A hopper of 3 mm sheet catches the fines under a waste screen and hangs between the side walls. Design the piece that carries one long side of it. Measured from the hopper's end at its top edge, that side is 1,885 mm long. The wall has six holes for M12 bolts, the first at 91 mm and the rest at 349.25 mm pitch, all 38 mm above the top edge. The sloping sheet starts 6.35 mm inside the wall's face. Rotor tubes turn from 85 mm above the bolt line upward. The discs on them reach 3 mm below that line, and the outermost pass 36 mm in from the wall's face. If the hopper chokes, this side carries about 2 kN. The place is damp and dusty, and 160 pieces are wanted each year.

Thin sloping sheet cannot be bolted straight to an upright wall, so a flat strip goes between: bolted to the wall, with the sheet welded along its lower edge. S235 plate of 6.35 mm fills the space between wall and sheet exactly.

The strip is 70 mm high. That puts 38 mm below the bolt line, down to the hopper's edge, and 32 mm above it, which leaves 53 mm to the turning tubes. The discs reach lower, but pass 30 mm to the side of the strip. The bolts go in from the inside, and their 7.5 mm heads still clear the discs by 22 mm. Six bolts share 2 kN, or 0.33 kN each, so the wall's hole pattern sets their number, not strength.

The holes are 14 mm for M12, so a welded hopper that has pulled a little still goes on. Outline and holes are laser cut in one go, and the strip is painted with the hopper after welding.

CAD program (CadQuery, mm):

```python
"""Hopper hanger. x runs along the wall and y up from the floor.
The hopper's end is at x = 4, and its top edge at y = 1130."""

import cadquery as cq

LIGHT = 6.35
M12_HOLE = 14
TUBE = 127
HALF_L = 2020
CHAIN_PITCH = 31.75
PITCH = 11 * CHAIN_PITCH
HOPPER_BOLT_Y, HOPPER_BOLT_Z = [95 + k * PITCH for k in range(6)], 1168
HOPPER_TOP, HANGER_H, HOPPER_GAP = 1130, 70, 4  # the gap is left at each end of the hopper
HOPPER_Y = (HALF_L - TUBE) / 2
HOPPER_L = 2 * (HOPPER_Y - HOPPER_GAP)

hanger = (
    cq.Workplane("XY")
    .center(HOPPER_Y, HOPPER_TOP + HANGER_H / 2)
    .rect(HOPPER_L, HANGER_H)
    .extrude(LIGHT / 2, both=True)
)
bolt_holes = (
    cq.Workplane("XY")
    .pushPoints([(y, HOPPER_BOLT_Z) for y in HOPPER_BOLT_Y])
    .circle(M12_HOLE / 2)
    .extrude(LIGHT, both=True)
)

result = hanger.cut(bolt_holes)
```
